Under each rotor of a crop-spraying drone hangs a thin rod with a nozzle at its end. It brushes through crops and now and then hits the ground. This piece holds it to the motor pod, lets it swing aside and brings it back upright.

Datum: the rod's axis at the pod's flat underside; distances are downward.

- Pod: a flat 20 mm wide along the arm, with M3 threads 16.5 mm either side of the rod's axis.
- Each screw has a steel bush, 4.5 mm across and 3 mm long overall, with a 7 × 0.5 mm flange. The bush stops on the pod.
- Rod: 16 mm across; its top end is 6 mm down.
- A hose enters the rod through a slot that starts 61 mm down and must stay open.
- The rod is pushed in by hand and must not shake out.
- Sun, rain and crop chemicals.
- 1,800 a year.

The mount has to bend and recover, so it is one piece of EPDM, which stands sun and water-based sprays. It is compression moulded and parted at the flange. Its neck is thinner than the sleeve below, so the mould also splits lengthwise.

The flange is 43 × 26 mm and 3 mm thick, to suit the bushes. They stop on the pod, so the screws clamp metal and the rubber is squeezed only under their flanges.

Below it a solid neck, 16 mm across, runs from 6 to 26 mm down, and under that a sleeve holds the rod over 29 mm. Its bore is 15.4 mm, 0.6 mm under the rod, which grips without a clip: rubber of 4 MPa modulus presses on the rod with about 0.04 MPa, 58 N in all. At a friction of 0.3 that holds 17 N, and rod and nozzle weigh under 1 N. The sleeve ends 59 mm down, just above the hose slot.

The neck flares from 16 to 24.5 mm over the last 3 mm below the flange, and both its ends are rounded to a 2 mm radius, because a sharp corner would tear there. The sleeve's wall at the free end is about 2.5 mm. The 4 mm between neck and rod are solid at the sleeve's full width, because a bore that began right at the neck would leave only about 1 mm of rubber to hold the sleeve.

The neck lets the rod swing aside. The rod is stiff, so with its top 6 mm down only those 6 mm, about 24 mm across, could bend, and 30° would take about 5.7 N m. Across the arm the screws have a lever of 10 mm to the flat's edge, so each bush would have to hold 285 N on the 23 mm² under its flange. That is about 13 MPa, and the rubber would pull off over the bushes long before. With the neck, 30° takes about 0.34 N m and 17 N at each bush, under 1 MPa.

The neck needs the room of the rod's upper end, so the rod's designer is asked to cut the rod 24 mm shorter at its top, to end 30 mm down. The mount is drawn for that rod; an uncut one would hang its nozzle and hose slot 24 mm too low.

CAD program (build123d, mm):

```python
"""Rod mount. z points up from the arm's axis, 24 mm above the pod's flat underside; x runs along the arm from the rod's axis."""

from build123d import *

POD_KEEL = 24
ROD_D = 16
ROD_TOP = -54  # with the rod cut 24 mm shorter, to make room for the neck
MOUNT_FLANGE, MOUNT_SCREW_X, MOUNT_FLARE, MOUNT_D, MOUNT_END, MOUNT_GRIP = (43, 26, 3), 16.5, (24.5, 3), 20.5, -83, 0.6
MOUNT_NECK = (16, 4, 2)  # across, solid rubber between it and the rod, radius at its ends
MOUNT_BUSH = (4.5, 7, 0.5)
DOWN = (Align.CENTER, Align.CENTER, Align.MAX)


def profile(points, plane=Plane.XZ):
    """A closed outline on a plane; a third number at a point rounds that corner."""
    area = sum(a[0] * b[1] - a[1] * b[0] for a, b in zip(points, points[1:] + points[:1]))
    with BuildSketch(plane) as sketch:
        with BuildLine():
            Polyline(*[p[:2] for p in points[:: 1 if area > 0 else -1]], close=True)
        make_face()
        for p in points:
            if len(p) > 2:
                fillet(sketch.vertices().sort_by_distance((p[0], p[1], 0))[0], p[2])
    return sketch.sketch


def holes(places, d, depth, plane=Plane.XY):
    """Holes that go down into the plane."""
    with Locations(*[plane.location * Pos(p) for p in places]):
        Cylinder(d / 2, depth, align=DOWN, mode=Mode.SUBTRACT)


def below(z):
    """The underside at z, for holes that go up."""
    return Plane(origin=(0, 0, z), x_dir=(1, 0, 0), z_dir=(0, 0, -1))


length, width, thick = MOUNT_FLANGE
with BuildPart() as mount:
    with BuildSketch(Plane.XY.offset(-POD_KEEL)):
        RectangleRounded(length, width, 8)
    extrude(amount=-thick)
    top = -POD_KEEL - thick
    neck, solid, rounding = MOUNT_NECK
    shoulder = ROD_TOP + solid
    revolve(profile([(0, top), (MOUNT_FLARE[0] / 2, top), (neck / 2, top - MOUNT_FLARE[1], rounding), (neck / 2, shoulder, rounding),
                     (MOUNT_D / 2 + 0.5, shoulder), (MOUNT_D / 2, MOUNT_END), (0, MOUNT_END)]), Axis.Z)
    holes([(0, 0)], ROD_D - MOUNT_GRIP, ROD_TOP - MOUNT_END, below(MOUNT_END))
    holes([(s * MOUNT_SCREW_X, 0) for s in (-1, 1)], MOUNT_BUSH[0], thick, Plane.XY.offset(-POD_KEEL))

result = mount.part
```
